One spring design is to click into notches at two places in a toaster: on the sliding plate of a roll rack, and on the side wall of a crumb tray. In both, it is fixed on a flat face by two 2 mm rivets, 21 and 27 mm from the notch's middle along the direction of sliding. The sliding edge runs 1.8 mm below that face at the rack and 2.0 mm at the tray; the notches are V-shaped, 6 mm wide and 1.7 mm deep, and 5.4 mm wide and 1.5 mm deep. At the tray it reaches down through an opening 14 mm long and 10 mm wide, centred on the notch. A hold of 1 to 2 N is wanted, in warm air, and 400,000 pieces are needed a year.

A flat leaf with a bent nose can be stamped complete from spring strip, here stainless 301, 0.3 mm thick and 9 mm wide to pass the 10 mm opening.

The nose reaches 3.3 mm below the mounting face. On the edges it is lifted 1.5 mm at the rack and 1.3 mm at the tray, and it drops into either notch. Its inside radius of 2.5 mm keeps the strip from cracking and lets it ride out of the V both ways.

From the nearer rivet to the nose is 21 mm, so the leaf's stiffness is 3 × 190,000 × 0.020 / 21³ = 1.2 N/mm, and it presses with 1.9 N at the rack. On flanks of about 30° that makes roughly 1 to 2 N along the slide, to be measured. Stress beside the rivet hole is 1.9 × 21 / 0.10 = about 400 MPa, low for this strip.

CAD program (CadQuery, mm):

```python
"""Detent spring. The nose points down at the origin; the leaf lies on z = 0."""

import math
import cadquery as cq

DETENT_T = 0.3
DETENT_W = 9
DETENT_NOSE = 3.3
DETENT_RIVETS = (21, 27)


def side(path, d):
    """Corners of the line that runs d to the left of an open path."""
    angles = [math.atan2(z1 - z0, x1 - x0) for (x0, z0), (x1, z1) in zip(path, path[1:])]
    points = []
    for (x, z), a0, a1 in zip(path, angles[:1] + angles, angles + angles[-1:]):
        a = (a0 + a1) / 2
        reach = d / math.cos((a1 - a0) / 2)
        points.append((x - reach * math.sin(a), z + reach * math.cos(a)))
    return points


def edge_at(point):
    """Selects the edge across the strip at a corner of its section."""
    return cq.selectors.NearestToPointSelector((point[0], 0, point[1]))


mid = DETENT_T / 2
bend = 2.5  # inside radius
path = [(-DETENT_RIVETS[1] - 3, mid), (-4.6, mid), (0, -DETENT_NOSE - 0.8), (3.6, -0.7)]
top = side(path, mid)
bottom = side(path, -mid)

result = (
    cq.Workplane("XZ")
    .polyline(top + bottom[::-1])
    .close()
    .extrude(DETENT_W / 2, both=True)
    # insides of the two bends, then their outsides
    .edges(edge_at(bottom[1]) + edge_at(top[2]))
    .fillet(bend)
    .edges(edge_at(top[1]) + edge_at(bottom[2]))
    .fillet(bend + DETENT_T)
)

rivet_holes = (
    cq.Workplane("XY")
    .pushPoints([(-x, 0) for x in DETENT_RIVETS])
    .circle(2.1 / 2)
    .extrude(DETENT_T)
)
result = result.cut(rivet_holes)
```
